This part hangs the right-hand rack drive under a router's gantry. Measured from the pinion's axis, the steel foot plate above has its underside 114 mm up and runs from 108 mm in front to 268 mm behind.

The drive comes ready built, from below: a plate 210 mm wide, reaching 100 mm up and 45 mm down, lies on the bed side. A 90 mm reducer passes outward from it to a 130 mm square motor. The plate takes four M8 screws, 78 mm to either side, 30 mm down and 80 mm up, and must shift 3 mm up and down to set the mesh. Two M6 screws come down through the foot plate, 30 mm to either side, into the middle of its 15 mm thick top edge and draw it up.

The pinion pushes with 2.7 kN along the bed, 1.0 kN downward and 0.9 kN along its axis. End buffers strike this part with 10 kN, 23.5 mm below the axis, before they touch a foot box that overhangs the foot plate by 2 mm at each end. It also carries an M12 x 1 sensor 225 mm behind and 64.5 mm below the axis, an oil distributor and a cable-chain arm. We build 200 a year.

A motor wider than its reducer cannot pass through a closed hole, so the plate is a fork. Its notch is 100 mm wide and open below, 5 mm clear of the reducer on each side.

I laser-cut it from 25 mm S235 and weld its top edge to the foot plate. On the bed side the bead leaves 20 mm bare at each draw screw, which passes only 1.5 mm from this part. Welding tilts it, so the drive's seat is then milled 3 mm deep, which leaves 22 mm. The seat is 216 mm wide and reaches 105 mm up, room for the drive plate and its 3 mm of shift. Four 9 mm slots give the same travel.

At 390 mm long it stands 7 mm past the foot plate at both ends, so the buffers meet it 5 mm before the foot box. The front leg of the fork is most stressed 30 mm above the axis, where it is 75 mm wide. Ten kilonewtons acting 53.5 mm lower give about 26 MPa there.

The sensor's thread and two M5 holes for the distributor go through the plate. Two M5 threads in the lower edge take the chain arm.

The model, in FreeCAD:

```python
"""Hanger. Hangs under the foot plate and carries the Y drive, whose axis is its origin; x runs to the rear, y up and z away from the bed. The drive's seat, z = 0, is milled after welding"""

import FreeCAD as App
import Part
from FreeCAD import Vector

PITCH = {3: 0.5, 4: 0.7, 5: 0.8, 6: 1, 8: 1.25, 10: 1.5, 12: 1.75, 20: 2.5}
CORE = {3: 2.5, 4: 3.3, 5: 4.2, 6: 5, 8: 6.8, 10: 8.5, 12: 10.2, 20: 17.5}
CLEAR = {3: 3.4, 4: 4.5, 5: 5.5, 6: 6.6, 8: 9, 10: 11, 12: 13.5}
GUIDE_H = 40
SHAFT_OUT = 46
PINION_OUT = SHAFT_OUT + 0.5
RACK_OUT = PINION_OUT + 2
RACK_SEAT_T = 9.5
DRIVE_PLATE_W = 210
DRIVE_PLATE_UP = 100
DRIVE_SCREWS, SLOT_PLAY = [(side * 78, v) for side in (-1, 1) for v in (-30, 80)], 3
DRAW_FACE = 120
FORK_W = 100
SIDE_W = 120
SIDE_H = 200
SIDE_X = 680
SIDE_Z = 520
BED_OUT = SIDE_X + SIDE_W / 2
SIDE_TOP = SIDE_Z + SIDE_H / 2
Y_SEAT_T = 19.5
COVER_Y = 1280
COVER_DEPTH = 280
GANTRY_MID = COVER_Y + COVER_DEPTH / 2
FOOT_Z = SIDE_TOP + Y_SEAT_T + GUIDE_H
FOOT_SUNK = 6
FOOT_LOW = FOOT_Z - FOOT_SUNK
Y_DRIVE_X, Y_DRIVE_Y, Y_DRIVE_Z = BED_OUT + RACK_SEAT_T + RACK_OUT, 1340, FOOT_Z - DRAW_FACE
HANGER_L, HANGER_DOWN, HANGER_T, HANGER_SUNK = 390, 90, 25, 3
HANGER_IN = Y_DRIVE_X - HANGER_SUNK
HANGER_SEAT_W, HANGER_SEAT_UP, HANGER_SEAT_R = DRIVE_PLATE_W + 6, DRIVE_PLATE_UP + SLOT_PLAY + 2, 8
Y_SWITCH_Y, Y_SWITCH_Z, Y_OILER_Y, Y_OILER_Z = 1565, 495, 1510, 650
Y_ARM_SCREWS = [(HANGER_IN + 9, y) for y in (1535, 1580)]
BACK, DOWN = Vector(0, 1, 0), Vector(0, 0, -1)


def brick(x, y, z):
    """A block between the limits x, y and z."""
    return Part.makeBox(x[1] - x[0], y[1] - y[0], z[1] - z[0], Vector(x[0], y[0], z[0]))


def drill(shape, points, way, d, depth):
    """Holes that start at the points and run along way."""
    for p in points:
        shape = shape.cut(Part.makeCylinder(d / 2, depth, Vector(*p), way))
    return shape


def tap(shape, points, way, m, depth):
    """Blind tapped holes; the core hole runs three pitches further."""
    shape = drill(shape, points, way, m, depth)
    return drill(shape, points, way, CORE[m], depth + 3 * PITCH[m])


def slot(x, low, high, width, thick):
    """An upright slot from z = 0, its end arcs centred at the heights low and high."""
    r = width / 2
    a, b = Vector(x - r, low, 0), Vector(x + r, low, 0)
    c, d = Vector(x + r, high, 0), Vector(x - r, high, 0)
    outline = Part.Wire([
        Part.Arc(a, Vector(x, low - r, 0), b).toShape(),
        Part.LineSegment(b, c).toShape(),
        Part.Arc(c, Vector(x, high + r, 0), d).toShape(),
        Part.LineSegment(d, a).toShape(),
    ])
    return Part.Face(outline).extrude(Vector(0, 0, thick))


OILER_HOLES = (-26, 26)


def fork(shape, down, thick):
    """The notch for a reducer, and the slots in which its plate is set to the mesh."""
    shape = shape.cut(slot(0, -2 * down, 0, FORK_W, thick))
    for x, y in DRIVE_SCREWS:
        shape = shape.cut(slot(x, y - SLOT_PLAY, y + SLOT_PLAY, CLEAR[8], thick))
    return shape


seat = brick((-HANGER_SEAT_W / 2, HANGER_SEAT_W / 2), (-HANGER_DOWN - 2 * HANGER_SEAT_R, HANGER_SEAT_UP), (-HANGER_SUNK, 0))
seat = seat.makeFillet(HANGER_SEAT_R, [e for e in seat.Edges if abs(e.Length - HANGER_SUNK) < 1e-6])

front, outer = GANTRY_MID - HANGER_L / 2 - Y_DRIVE_Y, HANGER_T - HANGER_SUNK
plate = brick((front, front + HANGER_L), (-HANGER_DOWN, FOOT_LOW - Y_DRIVE_Z), (-HANGER_SUNK, outer))
plate = plate.cut(seat)
plate = fork(plate, HANGER_DOWN, outer)
plate = drill(plate, [(Y_SWITCH_Y - Y_DRIVE_Y, Y_SWITCH_Z - Y_DRIVE_Z, outer)], DOWN, 12, HANGER_T)  # M12 x 1
plate = drill(plate, [(Y_OILER_Y - Y_DRIVE_Y + u, Y_OILER_Z - Y_DRIVE_Z, outer) for u in OILER_HOLES], DOWN, 5, HANGER_T)
plate = tap(plate, [(y - Y_DRIVE_Y, -HANGER_DOWN, x - Y_DRIVE_X) for x, y in Y_ARM_SCREWS], BACK, 5, 13)

result = plate.removeSplitter()
Part.show(result)
```
